Needed: the driven gear of a quadcopter rotor, which also carries the propeller at the right height. Quantity 400,000 a year.

Datum: rotor axis, z = 0 at the top of the upper bearing bush.
- Pinion: acetal, 10 teeth, module 0.4, 20 degrees, profile shift +0.3, 10 mm away, z = 0.5 to 4.0. Ratio 4.
- Steel shaft: knurled 1.85 mm end, tip at z = 6.4. The gear is pressed on until the shaft bottoms, and must then sit 0.3 mm clear of the bush.
- The motor's face and the bearing deck lie below the gear, up to z = 0.1.
- Propeller: seat at z = 14, with a socket below it 4.1 mm across, flats 3.5 mm apart, 4 mm deep. Its floor is 1.2 mm thick, under a 1.7 x 6 mm tapping screw.

Peak torque is 3.9 mN m and lift 0.40 N. It runs dry and should be light.

Nylon against acetal runs quietly without grease, and one moulding can be gear, hub and propeller seat together. Forty teeth with a profile shift of -0.3 match the pinion. The teeth are 0.1 mm thinner for backlash, and 2.2 mm wide so that they stay within the pinion's length.

Rim and web are both about 1 mm thick, so they cool evenly and the teeth stay round. Five 2.4 mm holes lighten the web.

The hub's lower end stands at z = 0.3. Its 1.8 mm bore ends at z = 6.4, where the shaft's tip stops it, and that sets the clearance over the bush.

A 4.2 mm stem rises to z = 14. Its last 4.5 mm are 4.0 mm across with flats 3.4 mm apart, which slide into the propeller's socket with 0.1 mm of play and carry the torque. The screw then only holds the propeller down. Its pilot stops 2 mm above the shaft.

CAD program (build123d, mm):

```python
"""Main gear."""

import math
from functools import cache
from build123d import *

DRAFT = 0.6  # of hub and round stem; the keyed end and the bores are straight
LONG_SCREW = 6
PILOT_D = 1.35
LEAD_IN = 0.3
MODULE = 0.4
GEAR_TEETH = 40
SHIFT, ADDENDUM, BACKLASH, PRESSURE_ANGLE = 0.3, 0.9, 0.1, 20
GEAR_Z, GEAR_H, GEAR_WEB, GEAR_RIM_R = 1.3, 2.2, 1, 6.4
GEAR_HOLES, GEAR_HOLE_D, GEAR_HOLE_R = 5, 2.4, 4.4
STEM_D, STEM_FLATS, STEM_TOP, STEM_KEYED = 4.2, 3.4, 14, 4.5
END_PLAY = 0.3  # left when the shaft bottoms in the gear's bore
SHAFT_TOP = 6.4
SHAFT_SEAT_D = 1.8
HUB_FLOOR = 1.2


def tan(angle):
    return math.tan(math.radians(angle))


def turned(x, y, angle):
    c, s = math.cos(math.radians(angle)), math.sin(math.radians(angle))
    return x * c - y * s, x * s + y * c


def peg(d, z0, z1, draft=DRAFT):
    """A round boss or core pin, d across at z0, that narrows towards z1."""
    plane = Plane((0, 0, z0), z_dir=(0, 0, z1 - z0))
    return Solid.make_cone(d / 2, d / 2 - abs(z1 - z0) * tan(draft), abs(z1 - z0), plane)


def pilot(z0, z1, d=PILOT_D, draft=0):
    """A cored hole from its mouth at z0, with a lead-in."""
    way = math.copysign(LEAD_IN, z1 - z0)
    with BuildPart() as hole:
        with BuildSketch(Plane.XZ):
            mouth = d / 2 + abs(z1 - z0) * tan(draft)
            Polygon((0, z0), (mouth + LEAD_IN, z0), (mouth, z0 + way), (d / 2, z1), (0, z1), align=None)
        revolve(axis=Axis.Z)
    return hole.part


def toothed(teeth, shift, thinned):
    """Involute spur outline with a tooth on +x."""
    pitch = MODULE * teeth / 2
    base, tip, root = pitch * math.cos(math.radians(PRESSURE_ANGLE)), pitch + MODULE * (ADDENDUM + shift), pitch - MODULE * (1.25 - shift)
    involute = lambda r: math.degrees(math.tan(math.acos(base / r)) - math.acos(base / r))
    half = math.degrees((MODULE * (math.pi / 2 + 2 * shift * tan(PRESSURE_ANGLE)) - thinned) / (2 * pitch)) + involute(pitch)
    flank = [(root, half)] + [(r, half - involute(r)) for r in (base + (tip - base) * k / 4 for k in range(5))]
    step = 360 / teeth
    with BuildSketch() as outline:
        with BuildLine():
            for k in range(teeth):
                rising, falling = ([turned(r, 0, k * step + side * a) for r, a in flank] for side in (-1, 1))
                Spline(*rising)
                ThreePointArc(rising[-1], turned(tip, 0, k * step), falling[-1])
                Spline(*falling)
                ThreePointArc(falling[0], turned(root, 0, (k + 0.5) * step), turned(root, 0, (k + 1) * step - half))
        make_face()
    return outline.sketch


def keyed_plan(z, play=0):
    with BuildSketch(Plane.XY.offset(z)) as plan:
        Circle((STEM_D + play) / 2 - 0.1)
        Rectangle(2 * STEM_D, STEM_FLATS + play, mode=Mode.INTERSECT)
    return plan.sketch


@cache
def make_main_gear():
    with BuildPart() as gear:
        with BuildSketch(Plane.XY.offset(GEAR_Z)):
            add(toothed(GEAR_TEETH, -SHIFT, BACKLASH))
        extrude(amount=GEAR_H, dir=(0, 0, 1))
        add(peg(2 * GEAR_RIM_R, GEAR_Z, GEAR_Z + GEAR_H - GEAR_WEB, 3), mode=Mode.SUBTRACT)
        add(peg(STEM_D, GEAR_Z + GEAR_H, END_PLAY))
        add(peg(STEM_D + 0.15, GEAR_Z + GEAR_H, STEM_TOP - STEM_KEYED))
        extrude(keyed_plan(STEM_TOP - STEM_KEYED), amount=STEM_KEYED, dir=(0, 0, 1))
        chamfer(gear.faces().sort_by(Axis.Z)[-1].edges(), 0.2)
        with PolarLocations(GEAR_HOLE_R, GEAR_HOLES):
            Hole(GEAR_HOLE_D / 2)
        add(pilot(END_PLAY, SHAFT_TOP, SHAFT_SEAT_D), mode=Mode.SUBTRACT)
        add(pilot(STEM_TOP, STEM_TOP + HUB_FLOOR - LONG_SCREW - 0.8), mode=Mode.SUBTRACT)
    return gear.part


result = make_main_gear()
```
